Water for the jets of a cable burial blade runs along a straight duct on the blade's flank. Your part closes the top of that duct.

Measured outward from the blade's side plate, the clear width is 70 mm, then comes the duct's outer wall, 9.5 mm thick, with a level top edge. The straight run is 2,955 mm long. Another plate shuts its front end; at its rear end the duct carries on in a curve. Inside is seawater at 7 bar; outside, jetted sand and clay slide past. All joints are welded watertight. The yard's plate is 3 m long. Two are needed a year.

With 3 m plate the whole run can be one strip, so no cross seam has to be made watertight within it. It is laser-cut from S355 to 2,955 × 79.5 mm.

The width covers the 70 mm opening and the full 9.5 mm of the wall. The strip therefore rests on the wall's top edge while it is welded, and butts against the blade's side at the other edge. Its weight acts 30 mm inside the wall, so that other edge must be held up until it is tacked to the blade's side. Cut to 70 mm the strip would have to be held up at both edges.

Thickness is 9.5 mm, as for the wall. Taken as a strip hinged at both edges, it sees 0.75 × 0.7 × 70² / 9.5² = 28 MPa at 7 bar; the rest is reserve against rust and scouring sand. The long edges are ground by 0.5 mm, and it is painted after welding.

The part in build123d (millimetres):

```python
"""Duct roof."""

from build123d import *

T10 = 9.53
FLOOD_D = 25  # the large hollow members flood, vent and drain through such holes
EDGE_BREAK = 0.5  # ground on cut pieces too large for the tumbler, for hands, cables and paint
HEEL_X = -3285
DUCT_W = 70
DUCT_FROM = -330


def holes(d, *centres):
    with Locations(*centres):
        Circle(d / 2, mode=Mode.SUBTRACT)


def rim_edges(plate, axis=Axis.Z, seam=None):
    """The outlines of a plate's two outermost faces along an axis, without the end that is butt-welded at x = seam."""
    faces = plate.faces().filter_by(axis).sort_by(axis)
    return ShapeList(edge for face in (faces[0], faces[-1]) for edge in face.outer_wire().edges() if seam is None or abs(edge.center().X - seam) > EDGE_BREAK)


def rectangle_plate(size, t, corner=0, d=0, centres=(), flood=False):
    with BuildPart() as part:
        with BuildSketch():
            RectangleRounded(*size, corner) if corner else Rectangle(*size)
            if centres:
                holes(d, *centres)
            if flood:
                holes(FLOOD_D, (0, 0))
        extrude(amount=t / 2, both=True)
    return part.part


with BuildPart() as roof:
    add(rectangle_plate((DUCT_FROM - HEEL_X, DUCT_W + T10), T10))
    chamfer(rim_edges(roof).filter_by(Axis.X), EDGE_BREAK)

result = roof.part
```
